- Keeps chips and coolant out of the middle of a gripper's guide slot, where a pinion runs. 300 a year.
- Datum: unit's middle on the rails' front face; y along the rails, z up.
- It stands on two rails with inner edges at z ±16. Four M5 threads lie behind 5.5 mm holes in the rails, at y ±48, z ±29.5.
- Jaws come from both sides. Closed, the screw heads on their ends reach y ±62. Finger carriers pass in front, 18 mm ahead of the rails.
- A steel strip on each jaw slides between the rails beneath the cover: the +y one 2.8 mm below the rails' front, the −y one 1.2 mm below.
- The strips' screw heads come in to y ±56.2, and stand up to 1 mm above the rails.
- A rubber blade, 3 mm thick, 8 mm deep and 32.3 mm long, must wipe each strip at y ±53 with 0.15 mm of bite.
- Fitters remove the cover to reach the pinion.

Strips, screw heads and carriers all move close by, so the cover is a plain block with its clearances cut into it: 120 × 74 × 14 mm, milled from 6061 in two set-ups and anodised. It ends 2 mm short of the closed jaws' screws, and leaves 4 mm to the passing carriers.

The two blades are alike but the strips lie at different heights, so the slots differ instead: 5.05 mm deep at +y and 6.65 mm at −y. Each slot is 2.5 mm wide, which squeezes the 3 mm rubber and holds it without glue.

Along both ends of the underside a rebate 4.4 mm wide and 1.6 mm deep lets the strips' screw heads run in, with 0.6 mm to spare each way. Four sunk M5 screws pass through the rails into the body. The jaws must be moved apart first, since closed they hold the finger carriers over these screws; this also draws the strips off the pinion. With the screws out, the cover and its blades then lift off together.

The part in build123d (millimetres):

```python
"""Centre cover. The rails' front face lies at x = -120 here, and the cover stands out from it towards -x."""

import math
from typing import NamedTuple
from build123d import *

X = Vector(1, 0, 0)
BOTH = (1, -1)
LEAD_IN = 0.4  # chamfer at the mouth of tapped and reamed holes
G18 = 9.728  # ISO 228 G1/8
PITCH = {3: 0.5, 4: 0.7, 5: 0.8, 6: 1, 8: 1.25, 10: 1.5, G18: 0.907}
CORE = {3: 2.5, 4: 3.3, 5: 4.2, 6: 5, 8: 6.8, 10: 8.5, G18: 8.8}
CLEAR = {3: 3.4, 4: 4.5, 5: 5.5, 6: 6.6, 8: 9, 10: 11}
CAP_SEAT = {4: (8, 4.5), 5: (9.5, 5.5), 6: (11, 6.5), 8: (14, 8.5), 10: (17.5, 11)}  # counterbores for ISO 4762


class Holes(NamedTuple):
    """Like holes: their mouths, the way out of the metal, size, depth, and a counterbore (d, depth) or countersink (d,)."""
    at: list
    out: Vector
    d: float
    depth: float
    kind: str = "drilled"  # drilled, flat (bottomed), reamed or tapped
    through: bool = False
    seat: tuple = ()

    @property
    def pilot(self):
        """Size, depth and point angle of the drill."""
        if self.kind == "tapped" and self.d == G18:
            return CORE[G18], self.depth + 1.5, 180
        if self.kind == "tapped":
            return CORE[self.d], self.depth + 3 * PITCH[self.d], 140
        if self.kind == "reamed":
            return round(self.d) - 0.2, self.depth + 0.6, 140 if self.through else 180
        return self.d, self.depth, 180 if self.kind == "flat" else 140


def clearance(at, out, screw, depth, sunk=False):
    return Holes(at, out, CLEAR[screw], depth, through=True, seat=CAP_SEAT[screw] if sunk else ())


def tan(angle):
    return math.tan(math.radians(angle))


CORNER = 1
RAIL_X = -110
RAIL_THICK = 10
RAIL_IN = 16
RAIL_FACE = RAIL_X - RAIL_THICK
RAIL_SCREW_Z = 29.5
NOSE_X = -115.8
COVER_Y, COVER_Z, COVER_THICK = 60, 37, 14
COVER_REBATE, COVER_SCREW_Y = (4.4, 1.6), 48  # width and depth over the strips' screws; its own screws pass through the rails
STRIP = 0.6
SHIM = 0.8
STRIP_SHIMS = {1: 1, -1: 3}  # under each jaw's inner strip, so that one passes 1 mm over the other
BLADE_Y = 53
BLADE_SLOT = 2.5
BLADE_SIZE = (8, 2 * RAIL_IN + 0.3)
BLADE_BITE = 0.15
BLADE_FLOORS = {s: NOSE_X - shims * SHIM - STRIP + BLADE_BITE - BLADE_SIZE[0] for s, shims in STRIP_SHIMS.items()}
COVER_TAPS = Holes([(RAIL_X, k * COVER_SCREW_Y, s * RAIL_SCREW_Z) for k in BOTH for s in BOTH], -X, 5, 13, "tapped")
COVER_HOLES = clearance([(RAIL_FACE - COVER_THICK, y, z) for _, y, z in COVER_TAPS.at], -X, 5, COVER_THICK, sunk=True)


def facing(at, out):
    """A place whose z points along out."""
    return Plane(Vector(at), z_dir=out).location


def rounded(points, radii=None):
    """A sketch of a polygon, with one radius at all corners or {corner: radius}."""
    with BuildSketch() as sketch:
        with BuildLine():
            Polyline(*points, close=True)
        make_face()
        round_corners(sketch, radii if isinstance(radii, dict) else dict.fromkeys(points, radii) if radii else {})
    return sketch.sketch


def round_corners(sketch, radii):
    for corner, radius in radii.items():
        fillet(sketch.vertices().sort_by_distance(corner)[0], radius)


def block(x, y, z, mode=Mode.ADD):
    """A box between two x, two y and two z."""
    with Locations(tuple(sum(span) / 2 for span in (x, y, z))):
        Box(*(abs(b - a) for a, b in (x, y, z)), mode=mode)


def turned(outline, mode=Mode.ADD):
    """Revolves (radius, z) points about z."""
    revolve(Plane.XZ * rounded(outline), Axis.Z, mode=mode)


def hole_shape(h):
    """The room that one hole takes, under z = 0."""
    r = h.d / 2
    outline = [(r, 0), (r, -h.depth)]
    if len(h.seat) == 2:
        outline[:1] = [(h.seat[0] / 2, 0), (h.seat[0] / 2, -h.seat[1]), (r, -h.seat[1])]
    elif h.seat or h.kind in ("tapped", "reamed"):
        mouth = h.seat[0] / 2 if h.seat else r + LEAD_IN
        outline[:1] = [(mouth, 0), (r, r - mouth)]
    d, depth, point = h.pilot
    if not h.through and d < h.d:
        outline += [(d / 2, -h.depth), (d / 2, -depth)]
    tip = h.depth if h.through else depth + d / 2 * tan(90 - point / 2)
    with BuildPart() as room:
        turned([(0, 0), *outline, (0, -tip)])
    return room.part


def drill(*sets):
    for h in sets:
        room = hole_shape(h)
        with Locations(*(facing(at, h.out) for at in h.at)):
            add(room, mode=Mode.SUBTRACT)


width, depth = COVER_REBATE
with BuildPart() as cover:
    with BuildSketch(Plane.YZ.offset(RAIL_FACE)):
        RectangleRounded(2 * COVER_Y, 2 * COVER_Z, CORNER)
    extrude(amount=-COVER_THICK)
    for s, floor in BLADE_FLOORS.items():
        block((RAIL_FACE - depth, RAIL_FACE), (s * (COVER_Y - width), s * COVER_Y), (-COVER_Z, COVER_Z), Mode.SUBTRACT)
        with BuildSketch(Plane.YZ.offset(RAIL_FACE)):
            with Locations((s * BLADE_Y, 0)):
                SlotCenterToCenter(BLADE_SIZE[1], BLADE_SLOT, rotation=90)
        extrude(amount=floor - RAIL_FACE, mode=Mode.SUBTRACT)
    drill(COVER_HOLES)

result = cover.part
```
